- The job: main ring of a robotic mower's floating outer skin. It carries bumper, rear skirt and top cover.
- Datum: ground under the drive axle; x left, y tailward, z up, mm.
- Hung on four rubber bells, each gripping a 28 mm hole in a 3 mm plate; undersides z 158 at (±78,−92) and z 169 at (±76,190).
- Bumper, 4.2 screws from below: (0,−162,133), (±95,−146,133), (±112,−125,82).
- Skirt, same screws: (±120,193,127), (±62,323,159).
- Deck under the cover: z 173 over the axle, rising 0.04 per mm tailward. The cover rests on its 12 mm wide clips, on seats 0.8 mm lower: z 166.8 at (±40,−136), z 178.8 at (±108,165).
- Must clear, with 3 mm float, the electronics console and height dial, 102 wide from y −87 to 154, and 204 mm wheels at x 135.5 to 166, axle z 102. The stop button, 94 wide and reaching back to y 298, moves with the skin and needs only a running gap.
- Skin limits: 620 long, 420 wide.
- Loads: 200 N rearward at the nose, z 95; the 7.3 kg mower is lifted by it.
- Sun, rain, hosing. 40,000 a year.

Sun and knocks decide the material: ASA, coloured through, so scratches don't show a different colour. At 40,000 a year one moulding pays for its tool and includes every seat the other skins need.

The wall is 3.5 mm. Ahead of the wheels the sides tuck in under the belt line. The mould parts along that line there, which frees the outside. The inside face follows the tuck by about 3 mm, which a straight pull can't release, so the side core for each of those two corners sits inside and draws inward. The wall there grows to about 4 mm.

The bells grip lower than the deck, so the deck dips into four round wells with the 28 mm holes in their floors.

A hit at z 95 reaches the body mostly through the two low bumper screws at z 82. Their long bosses would bend backwards, so each is tied to the deck by a gusset, 2.7 mm thick at the deck and 1.2 mm at its foot.

The cover's clips need a level edge to catch on, but the deck slopes. Each slot therefore goes through its own flat pad, 3.8 mm thick.

The part in CadQuery (millimetres):

```python
"""Body."""

import math
import cadquery as cq

SHELL = 3.5
WALL = 3
SEAM = 0.6
STATIONS = 48
DECK_EDGE = ((0, -174), (70, -167), (108, -154), (140, -136), (161, -116), (172, -88), (177, -50), (180, 15), (177, 96), (165, 170), (147, 229), (126, 275), (97, 317), (62, 343), (0, 351))
COVER_EDGE = ((0, -159), (62, -153), (98, -141), (129, -123), (148, -99), (157, -62), (161, 0), (156, 90), (143, 168), (125, 212), (104, 244), (78, 271), (45, 289), (0, 295))
GIRTH = 738
BELT = ((0, 142, 6, 3.5, 10, 7), (70, 140, 6, 3.5, 9.5, 6), (100, 137, 6.5, 3.5, 8.5, 4.5), (114, 130, 7, 3.5, 8, 4.5), (128, 114, 8, 3.5, 8, 4.8),
        (142, 99, 9, 3.5, 8, 4.8), (156, 96, 9, 3.5, 7.5, 4.4), (180, 99, 8.5, 3, 7, 4), (225, 104, 7.5, 2.5, 6, 3), (290, 109, 6, 1.5, 3, -5),
        (355, 116, 6, 0.8, 2.5, -7), (445, 122, 6.5, 0.8, 2.5, -8), (485, 124, 7, 0.8, 3.5, -7), (535, 132, 6.5, 0.8, 3.5, -6), (595, 138, 6.5, 1, 3.5, -6),
        (640, 141, 8, 1.6, 4, -6), (680, 143, 14, 3.4, 6, -6), (710, 144, 18, 4.6, 6, -6), (738, 144, 19, 5, 6, -6))
BELT_WALL, TUCK_Z = ((135, SHELL), (165, 3.8), (195, 4), (230, SHELL)), 86    # under TUCK_Z the inside follows the tucked front corners
HEM_Z, FLARE_HIGH, EDGE_R = 40, 9, 2.4
DECK_Z, DECK_RISE = 164.5, 0.036                # the deck's edge over the axle, and its rise toward the tail
SHELF_Z, SHELF_RISE, SHELF_STEP = 173, 0.04, 3.5    # the inner deck under the cover
WHEEL_ARCH = ((-112, 30), (-106, 52), (-103, 72), (-95, 87), (86, 106), (98, 94), (112, 46), (115, 30))
SKIRT_SEAM = ((92, -20), (156, 115), (176, 128), (233, 137), (284, 143), (380, 153))
SKIRT_WING = ((87, 20), (87, 106), (156.5, 113.4), (170, 20))    # the tucked side behind each wheel is moulded on the skirt and butts under the body
FRONT_HEM = ((-200, 58), (-147, 52), (-112, 47), (-90, 47))
BUMPER_SEAM = ((141.3, 0), (140.2, 93), (110, 135), (60, 139), (0, 140.5))
PORT_SEAM = ((97, 146), (82.5, 149), (62, 173.4), (0, 173.4))
WELL_Y, WELL_X, WELL_RIM = (-111, 101), 130, 4.5
DECK_OPENING = ((0, -100), (55.5, -100), (55.5, 240), (48.5, 240), (46.5, 291.5), (25, 297), (10, 299), (0, 299))
CLIPS = ((40, -136, 180), (-40, -136, 180), (108, 165, -90), (-108, 165, 90))    # x, y, the way the barb faces
CLIP_WIDE = 12
CLIP_PAD = 3.8
SPRUE_PAD = (60, 262, 185)
BUMPER_SCREWS = ((0, -162, 133), (95, -146, 133), (-95, -146, 133), (112, -125, 82), (-112, -125, 82))
SKIRT_SCREWS = ((120, 193, 127), (-120, 193, 127), (62, 323, 159), (-62, 323, 159))
POSTS = ((78, -92, 150), (-78, -92, 150), (76, 190, 161), (-76, 190, 161))    # x, y of each rubber bell, and the height of the chassis roof under it
SOCKET_Z, SOCKET_D, SOCKET_RIM = 8, 28, 21      # the bell's groove over that roof, its hole, and the rim of its well over that roof
LARGE = (4.2, 3.4, 4.6, 8.6)
DRAFT = 1


def tan(degrees):
    return math.tan(math.radians(degrees))


def table_at(rows, s):
    """The values of a table at s, on a smooth curve that never overshoots its rows."""
    s = min(max(s, rows[0][0]), rows[-1][0])
    k = max(i for i in range(len(rows) - 1) if rows[i][0] <= s)
    h = rows[k + 1][0] - rows[k][0]
    t, values = (s - rows[k][0]) / h, []
    for c in range(1, len(rows[0])):
        p, q, r = ((rows[i + 1][c] - rows[i][c]) / (rows[i + 1][0] - rows[i][0]) for i in (max(k - 1, 0), k, min(k + 1, len(rows) - 2)))
        m, n = (2 * u * q / (u + q) if u * q > 0 else 0 for u in (p, r))
        values.append((1 + 2 * t) * (1 - t) ** 2 * rows[k][c] + t * (1 - t) ** 2 * h * m + t * t * (3 - 2 * t) * rows[k + 1][c] + t * t * (t - 1) * h * n)
    return values if len(values) > 1 else values[0]


def half_curve(outline):
    return cq.Edge.makeSpline([cq.Vector(*p) for p in outline], tangents=[cq.Vector(1, 0), cq.Vector(-1, 0)], scale=False)


DECK_CURVE, COVER_CURVE = half_curve(DECK_EDGE), half_curve(COVER_EDGE)


def spot(curve, t, out=0.0, z=0.0):
    """The point at the fraction t of a half outline, moved outward; z is a height or a function of x and y."""
    p, way = curve.positionAt(t), curve.tangentAt(t)
    x, y = p.x + out * way.y, p.y - out * way.x
    return cq.Vector(x, y, z(x, y) if callable(z) else z)


def ring(point):
    """A closed, symmetric curve through point(t), nose to tail and back."""
    left = [point(k / STATIONS) for k in range(STATIONS + 1)]
    right = [cq.Vector(-p.x, p.y, p.z) for p in left[::-1]]
    return cq.Wire.assembleEdges([
        cq.Edge.makeSpline(h, tangents=[cq.Vector(h[1].x - h[0].x, 0), cq.Vector(h[-1].x - h[-2].x, 0)], parameters=list(range(STATIONS + 1)), scale=False)
        for h in (left, right)
    ])


def level(curve, out, z):
    return ring(lambda t: spot(curve, t, out, z))


def skin(*bands):
    """A solid lofted through rings. Each band runs on from the last ring of the one before, with a crease between them."""
    faces, last = [], []
    for band in bands:
        rings = last + (band if isinstance(band, list) else [band])
        if len(rings) > 1:
            loft = cq.Solid.makeLoft(rings, len(rings) == 2)
            faces += [f for f in loft.Faces() if f.geomType() != "PLANE"]    # the sides without the end caps
        last = rings[-1:]
    faces += [cq.Face.makeFromWires(bands[0]), cq.Face.makeFromWires(last[0])]
    return cq.Solid.makeSolid(cq.Shell.makeShell(faces))


def mirrored(half):
    return [*half, *((-a, b) for a, b in half[::-1] if a)]


def profile(points, radius=0.0, grow=0.0, plane=cq.Plane.named("XY")):
    """A polygon whose corners are rounded; grow moves its sides outward."""
    p = [cq.Vector(*q) for q in points]
    turn = math.copysign(1, sum(a.cross(b).z for a, b in zip(p, p[1:] + p[:1])))
    corners = []
    for a, b, c in zip(p[-1:] + p[:-1], p, p[1:] + p[:1]):
        u, v = (b - a).normalized(), (c - b).normalized()
        bend = math.atan2(u.cross(v).z, u.dot(v))
        r = min(radius, 0.45 * min((b - a).Length, (c - b).Length) / max(math.tan(abs(bend) / 2), 1e-6)) + grow * math.copysign(1, bend * turn)
        reach = r * math.tan(abs(bend) / 2)
        b = b + (u + v).cross(cq.Vector(0, 0, turn)) * (grow / (1 + u.dot(v)))
        corners.append((b - u * reach, u, b + v * reach) if radius and reach > 0.05 else (b, None, b))
    edges = []
    for (start, way, end), (following, _, _) in zip(corners, corners[1:] + corners[:1]):
        if way is not None:
            edges.append(cq.Edge.makeTangentArc(start, way, end))
        edges.append(cq.Edge.makeLine(end, following))
    return cq.Face.makeFromWires(cq.Wire.assembleEdges(edges)).moved(cq.Location(plane))


def across(points, radius=0.0, grow=0.0):
    """A side outline (y, z) drawn across the mower."""
    return cq.Solid.extrudeLinear(profile(points, radius, grow, cq.Plane.named("YZ", (-220, 0, 0))), cq.Vector(440, 0, 0))


def lengthwise(points, y0, y1, radius=0.0, grow=0.0):
    """An end outline (x, z) drawn along the mower."""
    return cq.Solid.extrudeLinear(profile(points, radius, grow, cq.Plane.named("XZ", (0, y0, 0))), cq.Vector(0, y1 - y0, 0))


def upright(points, z0, z1, radius=0.0, draft=0.0):
    """A plan outline drawn from z0 to z1, narrowing by its draft."""
    ends = [profile(points, radius, -shrink, cq.Plane.named("XY", (0, 0, z))) for z, shrink in ((z0, 0), (z1, abs(z1 - z0) * tan(draft)))]
    return cq.Solid.makeLoft([f.outerWire() for f in ends], True) if draft else cq.Solid.extrudeLinear(ends[0], cq.Vector(0, 0, z1 - z0))


def block(x0, x1, y0, y1, z0, z1):
    return cq.Solid.makeBox(x1 - x0, y1 - y0, z1 - z0, cq.Vector(x0, y0, z0))


def peg(at, d, long, draft=0.0):
    """A round boss or hole that is d across at its start and narrows by its draft."""
    start, way = cq.Vector(*at), cq.Vector(0, 0, math.copysign(1, long))
    if draft:
        return cq.Solid.makeCone(d / 2, d / 2 - abs(long) * tan(draft), abs(long), start, way)
    return cq.Solid.makeCylinder(d / 2, abs(long), start, way)


def web(a, b, z0, z1, thick):
    """A drafted rib from a to b in plan, with its root at z0 and its crest at z1."""
    a, b = cq.Vector(*a), cq.Vector(*b)
    side = (b - a).normalized().cross(cq.Vector(0, 0, thick / 2))
    return upright([(p.x, p.y) for p in (a - side, b - side, b + side, a + side)], z0, z1, draft=0.6)


def both(shape):
    return [shape, shape.mirror("YZ")]


def group(shapes):
    return cq.Workplane("XY").newObject(shapes)


def deck_z(x, y):
    return DECK_Z + DECK_RISE * y


def shelf_z(x, y):
    return SHELF_Z + SHELF_RISE * y


def flank(t, place, inset=0.0):
    """A point of the body's side: place 0 to 1 runs down the flare to the belt line, 2 is half way down and 3 the hem."""
    z, out, flare, waist, hem = table_at(BELT, t * GIRTH)
    if place <= 1:
        return spot(DECK_CURVE, t, out - flare * (1 - (0.35 * place + 0.65 * place * place * (3 - 2 * place))) - inset, z + FLARE_HIGH * (1 - place))
    return spot(DECK_CURVE, t, (waist if place == 2 else hem) - inset, (z + HEM_Z) / 2 if place == 2 else HEM_Z)


def upper_bands(inset):
    """The deck and the side down to the belt line, inset into the wall."""
    sunk = lambda by: lambda x, y: deck_z(x, y) - by - inset
    r = EDGE_R - inset
    shoulder = [level(DECK_CURVE, -EDGE_R, sunk(-0.3)), level(DECK_CURVE, -inset - 0.3 * r, sunk(0.25 * r)), level(DECK_CURVE, -inset, sunk(r))] if r > 1 else [level(DECK_CURVE, -inset, sunk(0))]
    return [level(COVER_CURVE, -5 - inset / 3, lambda x, y: shelf_z(x, y) - inset), level(COVER_CURVE, -inset / 3, lambda x, y: shelf_z(x, y) - SHELF_STEP - inset),
            shoulder[0], *([shoulder[1:]] if r > 1 else []), ring(lambda t: flank(t, 0, inset)), [ring(lambda t: flank(t, k / 3, inset)) for k in (1, 2, 3)]]


def hull(inset=0.0):
    """The grey outside as one solid, from which body, bumper and skirt are cut."""
    lower = [ring(lambda t: flank(t, 2, inset)), ring(lambda t: flank(t, 3, inset) - cq.Vector(0, 0, inset / 3))]
    return skin(*upper_bands(inset), lower)


def body_room():
    """The body's inside. It has draft down to the wheel arches; below them, at the front corners, it follows the outside."""
    def face(t, place):
        z, out, flare, _, hem = table_at(BELT, t * GIRTH)
        widest = out - table_at(BELT_WALL, t * GIRTH)
        return spot(DECK_CURVE, t, *((min(out - flare - SHELL, widest - 0.3), z + FLARE_HIGH), (widest, z), (widest + (z - TUCK_Z) * tan(0.7), TUCK_Z), (hem - WALL, HEM_Z - 1))[place])
    return skin(*upper_bands(SHELL)[:-2], *(ring(lambda t: face(t, place)) for place in range(4)))


def behind(line, grow=0.0):
    """All that lies under and behind a side line."""
    return across([*line, (420, line[-1][1]), (420, line[0][1])], 30, grow)


def below(line):
    return across([(line[0][0], 20), *line, (line[-1][0], 20)])


def skirt_zone(grow):
    return behind(SKIRT_SEAM, grow).fuse(across(SKIRT_WING, grow=grow / 6), lengthwise(mirrored([(PORT_SEAM[0][0], 100), *PORT_SEAM[:-1]]), 326, 400, 18, grow))


def bumper_zone(grow):
    return lengthwise(mirrored(BUMPER_SEAM), -220, -120, 22, grow)


def clip_place(x, y, turn):
    """A clip's frame: on its pad in the inner deck, the barb toward +Y."""
    return cq.Location(cq.Vector(x, y, round(shelf_z(x, y) - 0.8, 1)), cq.Vector(0, 0, 1), turn)


def wheel_well():
    rim = [spot(DECK_CURVE, k / 40, -WELL_RIM) for k in range(11, 22)]
    corners = [cq.Vector(WELL_X, WELL_Y[0]), cq.Vector(152, WELL_Y[0]), *rim, cq.Vector(rim[-1].x - 6, WELL_Y[1]), cq.Vector(WELL_X, WELL_Y[1])]
    edges = [
        cq.Edge.makeLine(corners[0], corners[1]),
        cq.Edge.makeSpline(corners[1:-2], tangents=[cq.Vector(1, 0.1), cq.Vector(-0.08, 1)], scale=False),
        cq.Edge.makeTangentArc(corners[-3], cq.Vector(-0.08, 1), corners[-2]),
        cq.Edge.makeLine(corners[-2], corners[-1]),
        cq.Edge.makeLine(corners[-1], corners[0]),
    ]
    outline = cq.Face.makeFromWires(cq.Wire.assembleEdges(edges))
    return cq.Solid.extrudeLinear(outline.moved(cq.Location(cq.Vector(0, 0, 150))), cq.Vector(0, 0, 40))


body = cq.Workplane(obj=hull())
for opening in (across(WHEEL_ARCH, 18), skirt_zone(SEAM / 2), bumper_zone(SEAM / 2), below(FRONT_HEM), body_room()):
    body = body.cut(group([opening]))
body = body.cut(group([*both(wheel_well()), upright(mirrored(DECK_OPENING[1:]), 160, 195, 8)]))

# Bosses for bumper and skirt, wells for the rubber bells, flat pads for the cover's clips
seats = BUMPER_SCREWS + SKIRT_SCREWS
core = hull(WALL / 2)
body = body.union(group([peg(at, LARGE[3], 100, draft=-0.6).intersect(core) for at in seats]))
x, y, z = BUMPER_SCREWS[3]    # the two low bosses take the knock of a collision, each through a gusset
gusset = web((x, y - 45), (x, y), 175, z + 8, 3).intersect(
    across(((y - 45, 134), (y - 28, 134), (y - 2, z + 7), (y + 1, z + 7), (y + 1, 176), (y - 45, 176)))
).intersect(core)
body = body.union(group(both(gusset)))
body = body.cut(group([block(-9, 9, -5, 5, 0, 3).moved(clip_place(*c)) for c in CLIPS]))
body = body.union(group([peg((x, y, z + SOCKET_RIM - 1.5), SOCKET_D + 11, to - SOCKET_RIM + 1.5, draft=DRAFT) for x, y, z in POSTS for to in (SOCKET_Z, SOCKET_RIM)]))
body = body.cut(group([peg((x, y, z + SOCKET_Z + WALL), SOCKET_D + 5, 15, draft=-DRAFT) for x, y, z in POSTS]))
body = body.union(group([block(-11, 11, -7, 7, -CLIP_PAD, 0).moved(clip_place(*c)) for c in CLIPS] + [peg(SPRUE_PAD, 7, -3)]))

holes = [peg((x, y, z + SOCKET_Z), SOCKET_D, WALL) for x, y, z in POSTS]
holes += [block(-CLIP_WIDE / 2 - 0.3, CLIP_WIDE / 2 + 0.3, -3.6, 0.1, -8, 5).moved(clip_place(*c)) for c in CLIPS]
for x, y, z in seats:
    deep = deck_z(x, y) - 1.5 - z
    holes.append(peg((x, y, z), LARGE[1], deep if deep < 30 else 15, draft=0.6))
    if deep >= 30:
        holes.append(peg((x, y, z + 17.5), 4.4, 80, draft=-0.6))
body = body.cut(group(holes))

result = body
```
